Design the upper housing of a trumpet valve. It carries the top cap and gives the return spring's barrel room to move. Heights are from the cap's seat.

- Below: the casing's 18.1 mm spigot enters from -41 to -29 mm, and its 19.5 mm shoulder stands at -41 mm. The joint is silver-soldered.
- Inside: a 13.9 mm barrel slides through nearly the full height, and a fixed guide 18 mm across lies at -30.5 to -29 mm.
- Above: the cap has a 20 x 0.5 mm thread and its ceiling is at +3.8 mm.
- Sides: saddles 8 mm high, hollowed for 20.2 mm, are brazed on at -7 mm (bell) and -12.5 mm (leadpipe).

Neighbouring valves are 23.5 mm away. The worst load is a knock on the bell: 365 N along the axis, 20.5 mm to one side. Three go in each trumpet, 9,000 a year.

An 18.2 mm bore runs right through. It clears the guide's 18 mm tabs and leaves 0.1 mm on the casing's spigot for silver solder, over a 12 mm joint.

The outside is 20.2 mm to suit the saddles, which gives a 1 mm wall. The knock bends it by 365 x 20.5 = 7,480 N mm; over 276 mm³ that is 27 MPa.

I turn it from C360 brass bar, which threads cleanly. Near the foot the profile narrows to a 19.4 mm waist beside a raised bead. The wall there is 0.6 mm, but the waist lies over the spigot and regains full diameter where the spigot ends.

A 21.6 mm collar seats the cap. The relief under the thread leaves 0.55 mm of wall, the thinnest place, which carries only the cap.

The model, in CadQuery:

```python
"""Baluster. The thicker top of a casing, which houses the spring.

z = 0 is at the leadpipe's axis, 12.5 mm below the cap's seat."""

import cadquery as cq

CASING = 19.5
BALUSTER, BALUSTER_BORE, BALUSTER_TOP, BALUSTER_END = 20.2, 18.2, 16, -28.5
TOP_SEAT = 12.5
COLLAR = 2
TOP_THREAD = 20
RELIEF, RELIEF_DEPTH = 0.9, 0.35
TOP_CAP = 22


def step(d, z0, z1):
    """A round step or bore on the z axis."""
    return cq.Workplane("XY", origin=(0, 0, z0)).circle(d / 2).extrude(z1 - z0)


r, waist, end = BALUSTER / 2, CASING / 2 - 0.05, BALUSTER_END
baluster = (
    cq.Workplane("XZ")
    .moveTo(0, end)
    .lineTo(0, TOP_SEAT)
    .lineTo(r, TOP_SEAT)
    .lineTo(r, end + 12)
    .tangentArcPoint((waist, end + 5.8), relative=False)
    .lineTo(r - 0.1, end + 5.3)
    .lineTo(r - 0.1, end + 4.8)
    .lineTo(waist, end + 4.4)
    .threePointArc((r + 0.15, end + 2.8), (waist, end + 1.2))
    .lineTo(r - 0.1, end + 0.7)
    .lineTo(r - 0.1, end)
    .close()
    .revolve(360, (0, 0, 0), (0, 1, 0))
)
collar = step(TOP_CAP - 0.4, TOP_SEAT - COLLAR, TOP_SEAT).faces("<Z").edges().chamfer(0.35)
relief = step(TOP_THREAD - 2 * RELIEF_DEPTH, TOP_SEAT, TOP_SEAT + RELIEF)
thread = step(TOP_THREAD, TOP_SEAT + RELIEF, BALUSTER_TOP).faces(">Z").edges().chamfer(0.35)

result = (
    baluster.union(collar)
    .union(relief)
    .union(thread)
    .cut(step(BALUSTER_BORE, end, BALUSTER_TOP))
)
```
